An underwater survey vehicle has an upright thruster tunnel through its sloping tail. This part is the tunnel's wall above a level collar plate. Heights count from the collar's top face, on the tunnel's axis.

- The collar's hole, and the clear bore, are 440 mm.
- The hull skin's underside is 330 mm up on the axis and falls aft at 16.3°. The wall must not touch it.
- The thruster's ring is 433 mm across. Its four M8 screws come in from outside, 149 mm up, at 45° to the centreline.
- Four strips, 24 mm wide and 3 thick, are welded into the bore where these screws pass, and fill the gap to the ring. A lip at the foot of each stops the ring from below.
- A deck slot 230 mm wide opens into the tunnel from ahead; its floor is 232 mm up.
- Thrust is about 3 kN, up or down.
- Sea water, 2,000 m, flooded on both sides.
- One a year.

Water stands on both sides, so the wall carries thrust and no depth pressure. Sheet is enough: 4 mm 5052-H32, which rolls and welds well and stands sea water. A flat blank about 1,395 mm long is laser-cut with its sloping top, then rolled to a 440 bore that continues the collar's hole.

The top edge follows the skin 1.5 mm below it at mid-wall, from about 384 high beside the deck slot to 264 at the back. It is cut square to the sheet, so its nearest corner clears the skin by 0.9 mm. The seam stands at the back, where it is shortest and opposite the deck slot.

The slot becomes a notch 230 wide, open at the top, with its foot at 232. Four 9 mm holes at 149 pass the ring's screws; each takes about 3,000 / 4 = 750 N when the thrust is upward. Downward, the ring bears on the strips' lips, and their welds bring the load into the wall. The lower edge is a plain circle, for a continuous weld to the collar.

CAD program (build123d, mm):

```python
"""Aft upper liner."""

import math
from build123d import *

def sin(angle):
    return math.sin(math.radians(angle))


def cos(angle):
    return math.cos(math.radians(angle))


def tan(angle):
    return math.tan(math.radians(angle))


KEEL_Z, DECK_Z = 140, 1340
MID = (KEEL_Z + DECK_Z) / 2
TAIL_Y = 3530
TAIL_SLOPE = 16.3
SKIN = 12
TUNNEL, LINER = 440, 4
AFT_TUNNEL_Y = 4390
SLOT_X = 115
PLATE = 12
SLOT_FLOOR_Z = 978
CLEAR = {4: 4.5, 5: 5.5, 6: 6.6, 8: 9, 10: 11, 12: 13.5, 16: 17.5, 20: 22}
RING_SCREW_Z = 75
RING_SCREWS = (45, 135, 225, 315)
AFT_THRUSTER_Z = 820


def station(y):
    return Plane(origin=(0, y, 0), x_dir=(1, 0, 0), z_dir=(0, -1, 0))


def buttock(x):
    return Plane(origin=(x, 0, 0), x_dir=(0, 1, 0), z_dir=(1, 0, 0))


TAIL = Plane(origin=(0, TAIL_Y, DECK_Z), x_dir=(1, 0, 0), z_dir=(0, sin(TAIL_SLOPE), cos(TAIL_SLOPE)))
DOWN = (Align.CENTER, Align.CENTER, Align.MAX)


def corner(a, b, c):
    """The point that three planes share."""
    (p, u), (q, v), (r, w) = [(k.origin.dot(k.z_dir), k.z_dir) for k in (a, b, c)]
    return (v.cross(w) * p + w.cross(u) * q + u.cross(v) * r) / u.dot(v.cross(w))


def under(plane, depth=SKIN):
    return plane.offset(-depth)


def bored(places, diameter, depth):
    with Locations(*places):
        Cylinder(diameter / 2, depth, align=DOWN, mode=Mode.SUBTRACT)


LINER_MEAN, LINER_SEAM = TUNNEL / 2 + LINER / 2, 0.1


def liner_wall(z0, z1, start, sweep):
    with BuildSketch(Plane.XZ.rotated((0, 0, start))) as wall:
        with Locations((LINER_MEAN, (z0 + z1) / 2)):
            Rectangle(LINER, z1 - z0)
    revolve(wall.sketch, Axis.Z, sweep)


def radial(angle, z, radius=TUNNEL / 2 + LINER):
    return Rot(0, 0, angle) * Pos(radius, 0, z) * Rot(0, 90, 0)


def upright_liner(height, slope):
    """A liner that stands on its collar and ends under a sloping skin, lowest toward +x, where its seam lies."""
    with BuildPart() as liner:
        liner_wall(0, 2 * height, LINER_SEAM / 2, 360 - LINER_SEAM)
        for start in (0, 180):
            sections = []
            for angle in range(start - 15, start + 196, 15):
                with BuildSketch(Plane.XZ.rotated((0, 0, angle))) as above:
                    with Locations((LINER_MEAN, height - LINER_MEAN * cos(angle) * tan(slope))):
                        Rectangle(6 * LINER, 2 * height, align=(Align.CENTER, Align.MIN))
                sections.append(above.sketch)
            sector = Solid.make_cylinder(TUNNEL, 4 * height, Plane.XY.rotated((0, 0, start)), 180)
            add(Solid.make_loft([s.wire() for s in sections]) & sector, mode=Mode.SUBTRACT)
    return liner.part


COLLAR_TOP = MID + PLATE / 2
AFT_LINER = corner(under(TAIL, SKIN + 1.5), buttock(0), station(AFT_TUNNEL_Y)).Z - COLLAR_TOP
SLOT_ANGLE = math.degrees(math.asin(SLOT_X / LINER_MEAN))

with BuildPart() as liner:
    add(upright_liner(AFT_LINER, TAIL_SLOPE))
    bored([radial(a, AFT_THRUSTER_Z + RING_SCREW_Z - COLLAR_TOP, LINER_MEAN + LINER) for a in RING_SCREWS], CLEAR[8], 2 * LINER)
    with BuildSketch(Plane.XZ.rotated((0, 0, 180 - SLOT_ANGLE))):  # the deck slot opens into the tunnel
        with Locations((LINER_MEAN, SLOT_FLOOR_Z - COLLAR_TOP)):
            Rectangle(4 * LINER, AFT_LINER, align=(Align.CENTER, Align.MIN))
    revolve(axis=Axis.Z, revolution_arc=2 * SLOT_ANGLE, mode=Mode.SUBTRACT)

result = liner.part
```
